Inside a panelboard, an upright insulating board parts the breakers from the feeder's lugs. Its lower edge needs backing, so that a hand or a stiff cable can't push it toward the lugs. Datum: pan's top face, at the middle of a notch in the board, on the board's lug side; x to the right, y toward the lugs.
- The board is 3.2 mm thick (y -3.2 to 0). Its notch is 3.5 mm high and at least 84 mm wide.
- The steel pan offers one 5.2 mm hole, at (-24, -25) mm.
- A bracket stands against the board's lug side from x -19 mm leftward.
- A live strap passes 63.5 mm above the pan on the lug side; keep 25.4 mm of air to it.
- Dry indoor air.
- 2,000 pieces a year.

The fixing hole lies on the breaker side, but the backing has to stand on the lug side. So this is an angle whose foot passes under the board. In 1.52 mm sheet the foot leaves 2 mm free below the top of the 3.5 mm notch.

Galvanised steel, laser-cut with one bend, needs no further finish in dry air. One 5 mm rivet through a 5.2 mm hole holds it to the pan.

The foot is 84 × 35 mm, but the upright leg is only 32 mm wide. At the foot's full width it would run into the bracket, which begins 19 mm left of the middle; at 32 mm it clears it by 3 mm.

The leg rises 25 mm, so 21.5 mm of it backs the board above the notch. Its top stays 63.5 - 25 = 38.5 mm below the live strap, more than the 25.4 mm asked.

CAD program (build123d, mm):

```python
"""Barrier foot. Angle riveted to the pan. It passes under the lug barrier in a notch and backs it on the lug side."""

from build123d import *

GA16 = 1.52
RELIEF = 0.5  # corner notches reach this far past a bend
LARGE_RIVET_HOLE = 5.2
CORNER_R = 3
FOOT_W = 84
FOOT_L = 37
FOOT_RIVET = (-24, -25)
FOOT_LEG_W = 32
FOOT_H = 25


def across(axis, at):
    """The sketch plane square to an axis: y and z for "x", x and z for "y", x and y for "z"."""
    return {"x": Plane.YZ.offset(at), "y": Plane.XZ.offset(-at), "z": Plane.XY.offset(at)}[axis]


def outline(corners):
    """A closed sketch; a corner's third number is its radius."""
    with BuildSketch(mode=Mode.PRIVATE) as shape:
        Polygon(*[corner[:2] for corner in corners], align=None)
        for u, v, radius in [corner for corner in corners if len(corner) == 3]:
            fillet(shape.vertices().sort_by_distance((u, v, 0))[0], radius)
    return shape.sketch


def prism(axis, start, end, corners, mode=Mode.ADD):
    """Extrudes an outline along an axis."""
    extrude(across(axis, start) * outline(corners), end - start, dir=[float(axis == name) for name in "xyz"], mode=mode)


def oblong(u0, u1, v0, v1, *radius):
    """The corners of a rectangle between two pairs of edges."""
    return [(u0, v0, *radius), (u1, v0, *radius), (u1, v1, *radius), (u0, v1, *radius)]


def fold(axis, start, end, line, t, radius=None):
    """Adds sheet that is bent about an axis. The line follows one face, with the metal on its left."""
    radius = radius or t
    points = [Vector(p) for p in line]
    ways = [(b - a).normalized() for a, b in zip(points, points[1:])]
    face, back = [], []
    for p, before, after in zip(points, ways[:1] + ways, ways + ways[-1:]):
        q = p + Vector(0, 0, 1).cross(before + after) * (t / (1 + before.dot(after)))
        turn = before.cross(after).Z
        radii = ([radius + t], [radius]) if turn > 0 else ([radius], [radius + t]) if turn < 0 else ([], [])
        face.append((p.X, p.Y, *radii[0]))
        back.append((q.X, q.Y, *radii[1]))
    prism(axis, start, end, face + back[::-1])


def setback(t):
    """From a flange's outer face to the end of its corner notch."""
    return 2 * t + RELIEF


def holes(axis, start, end, points, d):
    """Cuts round holes along an axis."""
    with BuildSketch(across(axis, start), mode=Mode.PRIVATE) as circles:
        with Locations(*points):
            Circle(d / 2)
    extrude(circles.sketch, end - start, dir=[float(axis == name) for name in "xyz"], mode=Mode.SUBTRACT)


with BuildPart() as foot:
    prism("z", 0, GA16, oblong(-FOOT_W / 2, FOOT_W / 2, -FOOT_L, GA16 - setback(GA16), CORNER_R))
    fold("x", -FOOT_LEG_W / 2, FOOT_LEG_W / 2, [(-FOOT_L, 0), (GA16, 0), (GA16, FOOT_H)], GA16)
    holes("z", 0, GA16, [FOOT_RIVET], LARGE_RIVET_HOLE)

result = foot.part
```
